Design the housing for a plotter's controller, 1,000 a year. It hangs under the machine's rear rail, which is 20 mm wide with its underside 25 mm above the desk, from two M4 nuts that slide in the slot along the rail's centreline. In front of the rail the room rises to the bed at 45 mm. The board is 70 x 120 x 1.6 mm, with holes for 2.2 mm tapping screws on 62 x 112 mm, and its parts stand up to 22 mm high, the tall ones all in front of the rail. From the middle of the board's top face, a power jack faces the rear at 36 mm along and 6.5 mm up, and a USB-C socket at -26 mm and 1.7 mm. The rear also takes a rocker switch (cut-out 19.2 x 12.9 mm) and a cable bush (12.7 mm). Four motor drivers give off heat, and a tug on the cables must not reach the board.

Ports, bosses and a stepped rim in one piece call for a moulding, here in ABS with 2 mm walls and 1 degree of draft. The rear wall stays square, and a slide in the mould forms its ports.

The rim is 21 mm high under the rail and steps up to 38 mm in front of it. With the floor 4 mm above the desk, that leaves 3 mm below the bed, so the bed serves as lid and warm air escapes over the rim. Ten slots of 26 x 2.5 mm in the floor let cool air in under the board.

Four bosses hold the board 5 mm above the floor, with 1.7 mm holes for the tapping screws. The jack's 11 mm window is open to the rim, since only 0.4 mm of wall would remain above it. An ear at each end takes an M4 screw. Two slots in the floor behind the bush take a tie that straps the cables down.

The model, in CadQuery:

```python
"""Controller case.

The origin is the middle of the rear wall's foot, outside, 4 mm above the desk and in line with the rail's rear face.
+x points to the rear, y runs along the rail and z is up.
"""

from math import radians, tan
import cadquery as cq

M4_CLEAR = 4.5
RAIL = 20
FOOT_HEIGHT = 25
FRAME_TOP = FOOT_HEIGHT + RAIL
CASE_Z = 4
CASE_LENGTH, CASE_DEPTH, CASE_WALL, CASE_DRAFT, CASE_CORNER = 168, 77, 2, 1, 4
CASE_GAP = 3  # warm air leaves between rim and bed
CASE_HIGH, CASE_LOW = FRAME_TOP - CASE_Z - CASE_GAP, FOOT_HEIGHT - CASE_Z
CASE_STEP, CASE_STEP_RUN = RAIL + 1, 4
CASE_EAR, CASE_EAR_WIDE, CASE_EAR_HOLE = 13, 14, 7
BOSS, BOSS_HOLE, BOSS_TOP, BOSS_HOLE_DEPTH = 4.8, 1.7, 7, 5.6
VENT_LENGTH, VENT_WIDE, VENT_PITCH, VENTS = 26, 2.5, 8, 10
BOARD_THICK = 1.6
BOARD_X, BOARD_Y = -38, -20
BOARD_HOLES_X = 62
BOARD_HOLES_Y = 112
JACK_Y, JACK_Z, JACK_WINDOW = 36, 6.5, 11  # for a 5.5 x 2.1 barrel plug
USB_Y, USB_Z, USB_WINDOW = -26, 1.7, (13, 7.5)  # for a USB-C plug
ROCKER_Y, ROCKER_WINDOW, PORT_Z = 52, (19.2, 12.9), 11.5
BUSH_Y = 72
BUSH_HOLE = 12.7
GRIP_X = -26
GRIP_WIDE = 6
GRIP_SLOT = (4, 2)
CORNERS = [(a, b) for a in (-1, 1) for b in (-1, 1)]
BOARD_HOLES = [(a * BOARD_HOLES_X / 2, b * BOARD_HOLES_Y / 2) for a, b in CORNERS]
BOSSES = [(BOARD_X + x, BOARD_Y + y) for x, y in BOARD_HOLES]
CASE_SCREWS = [(-RAIL / 2, s * (CASE_LENGTH / 2 + CASE_EAR_HOLE)) for s in (-1, 1)]


def case_rim():
    """All that lies over the case's rim: low under the rear rail, high under the bed, which is its lid."""
    return (
        cq.Workplane("XZ")
        .polyline([(60, CASE_LOW), (60, 70), (-140, 70), (-140, CASE_HIGH), (-CASE_STEP - CASE_STEP_RUN, CASE_HIGH), (-CASE_STEP, CASE_LOW)])
        .close()
        .extrude(CASE_LENGTH, both=True)
    )


def case_ports():
    """Openings in the rear wall, (y, z): USB, power jack, power switch and cable bush."""
    top = BOSS_TOP + BOARD_THICK
    depth = 2 * CASE_WALL
    jack_y, jack_z = BOARD_Y + JACK_Y, top + JACK_Z
    return (
        cq.Workplane("YZ")
        .moveTo(BOARD_Y + USB_Y, top + USB_Z)
        .rect(*USB_WINDOW)
        .extrude(-depth)
        .edges("|X")
        .fillet(2)
        .moveTo(jack_y, jack_z)
        .circle(JACK_WINDOW / 2)
        .extrude(-depth)
        .moveTo(jack_y, (jack_z + CASE_LOW) / 2)
        .rect(JACK_WINDOW, CASE_LOW - jack_z)
        .extrude(-depth)
        .moveTo(ROCKER_Y, PORT_Z)
        .rect(*ROCKER_WINDOW)
        .extrude(-depth)
        .moveTo(BUSH_Y, PORT_Z)
        .circle(BUSH_HOLE / 2)
        .extrude(-depth)
    )


def case_body():
    """The case's outside, with its two ears. The rear wall is square to the floor, the others have draft."""
    lean = CASE_HIGH * tan(radians(CASE_DRAFT))
    depth = CASE_DEPTH + 2 * CASE_CORNER - lean
    foot = cq.Sketch().rect(depth, CASE_LENGTH - 2 * lean).vertices().fillet(CASE_CORNER)
    ear = cq.Sketch().rect(CASE_EAR_WIDE, CASE_LENGTH + 2 * CASE_EAR).vertices().fillet(4)
    behind = cq.Workplane("YZ").rect(2 * CASE_LENGTH, 4 * CASE_HIGH).extrude(4 * CASE_CORNER)
    ears = (
        cq.Workplane("XY", origin=(-RAIL / 2, 0, CASE_LOW))
        .placeSketch(ear)
        .extrude(-CASE_WALL - 0.5, taper=2)
    )
    return (
        cq.Workplane("XY", origin=(2 * CASE_CORNER - depth / 2, 0, 0))
        .placeSketch(foot)
        .extrude(CASE_HIGH, taper=-CASE_DRAFT)
        .faces("<Z")
        .edges()
        .fillet(CASE_WALL)
        .cut(behind)
        .union(ears)
        .cut(case_rim())
    )


def case_room():
    """The room inside the case, less its four screw bosses."""
    lean = CASE_HIGH * tan(radians(CASE_DRAFT))
    depth = CASE_DEPTH - 2 * CASE_WALL - lean - 0.3
    floor = (
        cq.Sketch()
        .rect(depth, CASE_LENGTH - 2 * (CASE_WALL + lean))
        .vertices("<X")
        .fillet(CASE_CORNER - CASE_WALL)
        .reset()
        .vertices(">X")
        .fillet(1)
    )
    boss = cq.Solid.makeCone(BOSS / 2 + 0.1, BOSS / 2, BOSS_TOP - CASE_WALL)
    hole = cq.Solid.makeCone(BOSS_HOLE / 2 - 0.05, BOSS_HOLE / 2 + 0.05, BOSS_HOLE_DEPTH)
    bosses = (
        cq.Workplane("XY", origin=(0, 0, CASE_WALL))
        .pushPoints(BOSSES)
        .eachpoint(lambda loc: boss.moved(loc))
    )
    holes = (
        cq.Workplane("XY", origin=(0, 0, BOSS_TOP - BOSS_HOLE_DEPTH))
        .pushPoints(BOSSES)
        .eachpoint(lambda loc: hole.moved(loc))
    )
    return (
        cq.Workplane("XY", origin=(-CASE_WALL - 0.3 - depth / 2, 0, CASE_WALL))
        .placeSketch(floor)
        .extrude(CASE_HIGH, taper=-CASE_DRAFT)
        .faces("<Z")
        .edges()
        .fillet(0.8)
        .cut(bosses)
        .union(holes)
    )


vents = (
    cq.Workplane("XY")
    .center(BOARD_X, BOARD_Y)
    .rarray(VENT_PITCH, VENT_PITCH, 1, VENTS)
    .slot2D(VENT_LENGTH, VENT_WIDE)
    .extrude(CASE_WALL)
)
grips = (
    cq.Workplane("XY")
    .center(GRIP_X, BUSH_Y)
    .rarray(GRIP_WIDE, GRIP_WIDE + GRIP_SLOT[1], 1, 2)
    .rect(*GRIP_SLOT)
    .extrude(CASE_WALL)
    .edges("|Z")
    .fillet(0.5)
)
screws = cq.Workplane("XY").pushPoints(CASE_SCREWS).circle(M4_CLEAR / 2).extrude(CASE_HIGH)

result = (
    case_body()
    .cut(case_room())
    .cut(case_ports())
    .cut(vents)
    .cut(grips)
    .cut(screws)
)
```
